A vehicle's 98 kg battery rides in a drawer between two bought ball slides. Each slide needs a rigid upright support on the battery bay's steel floor. 40 supports a year.

Interfaces, measured from the slide's front end backward and from the floor up:
- Slide: 914 long, 76 high, its middle 50 above the floor. M6 threads in its back at 46, 156, 336, 606 and 876.
- Floor: 5 mm sheet steel, weldable.
- Behind the slide's back face, a flange on the floor leaves 12 mm. Above that flange 53 mm are free behind the same face, except along the slide's first 9 mm, where a jamb leaves only 11 mm.

Load: with the drawer fully out, drawer and battery together weigh about 116 kg, centred 450 mm ahead of the slides' front ends. Half of that comes on each support.

The bay is dry, with occasional drips.

The support is a straight wall between floor and slide, so I saw it from 100 x 8 mm flat bar in S235 and drill it in a jig. Bent sheet would need a foot, and the 12 mm behind the slide has no room for one.

The bar stands on edge and is welded along the floor. At 8 mm it keeps 4 mm from the flange behind. Its 100 mm of height puts the slide's middle at half height, with 12 mm of bar above the slide.

It is 902 mm long: it starts 12 mm behind the slide's front end and finishes level with its rear end. The open drawer puts 570 N on each slide, 450 mm ahead of its end, or about 257 Nm. The upright bar takes this in its stiff direction.

Five 6.6 mm holes match the slide's threads, and the screws go in from behind, where there is room for a key. The bar is coated with the welded floor.

The part in build123d (millimetres):

```python
"""Guide bar. Stands on the bay's floor and carries a drawer slide.

The slide's back face lies at y = 0, with the bar behind it toward -y. The slide's middle is at z = 0, 50 above the floor, and its front end at x = 476.
"""

from build123d import *

UP = (0, 0, 1)
AHEAD = (0, -1, 0)
CLEAR = {3: 3.4, 4: 4.5, 5: 5.5, 6: 6.6, 8: 9, 10: 11, 12: 13.5}
BAY_HALF = 480
BAY_Z = 110
DRAWER_XS = (-355, BAY_HALF - 3)
SLIDE_L = 914
SLIDE_Z = 160
GUIDE_BAR_T = 8


def at(point, normal=UP, x_dir=None):
    """The place on a face: its z points out of the work."""
    return Plane(origin=point, z_dir=normal, x_dir=x_dir).location


def block(x0, x1, y0, y1, z0, z1, mode=Mode.ADD):
    with Locations(((x0 + x1) / 2, (y0 + y1) / 2, (z0 + z1) / 2)):
        Box(abs(x1 - x0), abs(y1 - y0), abs(z1 - z0), mode=mode)


def disc(d, z0, z1, mode=Mode.ADD):
    with Locations((0, 0, (z0 + z1) / 2)):
        Cylinder(d / 2, abs(z1 - z0), mode=mode)


def holes(seats, d, depth, below=0):
    with Locations(*seats):
        disc(d, -below - depth, -below, Mode.SUBTRACT)


SLIDE_END = DRAWER_XS[1] - 1
SLIDE_SCREWS = [at((x, -GUIDE_BAR_T, 0), AHEAD) for x in (-400, -130, 140, 320, 430)]

with BuildPart() as bar:
    block(SLIDE_END - SLIDE_L, SLIDE_END - 12, -GUIDE_BAR_T, 0, BAY_Z - SLIDE_Z, SLIDE_Z - BAY_Z)
    holes(SLIDE_SCREWS, CLEAR[6], GUIDE_BAR_T)

result = bar.part
```
